This gear drives a rubber roller that spins a ball towards a small robot. It sits on the roller's shaft, in a narrow space beside a bearing.

From the inner face of the side wall, along the shaft:
- the bearing's flange reaches to 1;
- the driving gear runs from 1.5 to 5.5;
- the rubber sleeve starts at 11.5.

Further needs:
- shaft 5 mm in diameter, with a flat 0.5 mm deep and 4.5 mm long, centred at 8.25;
- driving gear of acetal, 30 teeth, module 0.7, 20° pressure angle, 18.65 mm away, at 2,700 rpm;
- roller speed about 3,500 rpm;
- peak torque 0.023 N m;
- no lubricant;
- removable, so that the sleeve can be changed;
- 6 a year.

Because the driver is acetal and nothing may be greased, this gear should be metal: unlike materials wear less when dry. Light 7075 also holds a set screw's thread, so gear and hub can be one piece. The blank is turned and reamed, then hobbed on its bore.

The speeds ask for 30 × 2,700 / 3,500 = 23 teeth. At module 0.7 the pitch diameter is 16.1 mm, and the peak tooth force is 0.023 / 0.00805 = 2.9 N. The teeth are 4 mm wide, to match the driver.

A hub of 13 mm follows, 5.5 mm long, which ends 0.5 mm before the sleeve. It is smaller than the 14.35 mm root circle, so the hob can run out over it. An M2 set screw in the middle of the hub meets the shaft's flat and keeps the 5 mm bore removable.

The part in build123d (millimetres):

```python
"""Roller gear. z = 0 is its toothed end, 1.5 mm from the side wall's inner face; +z points to the sleeve."""

from math import acos, cos, degrees, pi, radians, sin, tan
from build123d import *

SPINDLE_D = 5
MODULE = 0.7
ROLLER_TEETH = 23
BACKLASH = 0.08
GEAR_W = 4
GEAR_HUB_D = 13
GEAR_HUB_L = 5.5
SET_SCREW_Z = GEAR_W + GEAR_HUB_L / 2  # the set screw runs in metal, with thread lock, and bears on the shaft's flat
PITCH = {2: 0.4, 2.5: 0.45, 3: 0.5, 6: 1}
SMALL_LEAD_IN = 0.3
UP = (0, 0, 1)
DOWN = (0, 0, -1)
LEFT = (-1, 0, 0)
ON_BASE = (Align.CENTER, Align.CENTER, Align.MIN)


def polar(r, angle, across=0):
    """The point r along a direction and `across` to its left."""
    a = radians(angle)
    return (r * cos(a) - across * sin(a), r * sin(a) + across * cos(a))


def tapped(at, along, size, depth):
    pitch = PITCH[size]
    return {"at": at, "along": along, "d": size - pitch, "depth": depth + 3 * pitch, "tap": size, "tap_depth": depth}


def drilled(at, along, d, depth):
    return {"at": at, "along": along, "d": d, "depth": depth}


def cut_holes(holes):
    """Sinks a table of holes into the part."""
    for hole in holes:
        with Locations(Plane(hole["at"], z_dir=hole["along"])):
            Cylinder(hole.get("ream", hole["d"]) / 2, hole["depth"], align=ON_BASE, mode=Mode.SUBTRACT)
            if "tap" in hole:
                Cylinder(hole["tap"] / 2, hole["tap_depth"], align=ON_BASE, mode=Mode.SUBTRACT)
            if "countersink" in hole:
                Cone(hole["countersink"] / 2, 0, hole["countersink"] / 2, align=ON_BASE, mode=Mode.SUBTRACT)


def lead_in(d, size, along, *mouths):
    """Chamfers the mouths of bores."""
    with Locations(*(Plane(at, z_dir=along) for at in mouths)):
        Cone(d / 2 + size, d / 2, size, align=ON_BASE, mode=Mode.SUBTRACT)


def gear_outline(teeth):
    """Involute teeth of 20 degrees, the first on +x."""
    pitch, angle = MODULE * teeth / 2, radians(20)
    base, root, tip = pitch * cos(angle), pitch - 1.25 * MODULE, pitch + MODULE

    def half(r):
        at = acos(min(base / r, 1))
        return degrees((pi * MODULE - 2 * BACKLASH) / 4 / pitch + tan(angle) - angle - tan(at) + at)

    with BuildSketch() as face:
        with BuildLine():
            for k in range(teeth):
                a, b = 360 * k / teeth, 360 * (k + 1) / teeth
                for side in (-1, 1):
                    Line(polar(root, a + side * half(base)), polar(base, a + side * half(base)))
                    ThreePointArc(*(polar(r, a + side * half(r)) for r in (base, pitch, tip)))
                ThreePointArc(polar(tip, a - half(tip)), polar(tip, a), polar(tip, a + half(tip)))
                ThreePointArc(polar(root, a + half(base)), polar(root, (a + b) / 2), polar(root, b - half(base)))
        make_face()
    return face.sketch


GEAR_HOLE = tapped((GEAR_HUB_D / 2, 0, SET_SCREW_Z), LEFT, 2, GEAR_HUB_D / 2 - 0.5)


def shaft_seat(bore):
    """Cuts a gear hub's bore and the hole of its set screw."""
    cut_holes([drilled((0, 0, 0), UP, bore, GEAR_W + GEAR_HUB_L), GEAR_HOLE])
    lead_in(bore, SMALL_LEAD_IN, DOWN, (0, 0, GEAR_W + GEAR_HUB_L))


with BuildPart() as part:
    extrude(gear_outline(ROLLER_TEETH), GEAR_W)
    Cylinder(GEAR_HUB_D / 2, GEAR_W + GEAR_HUB_L, align=ON_BASE)
    shaft_seat(SPINDLE_D)

result = part.part
```
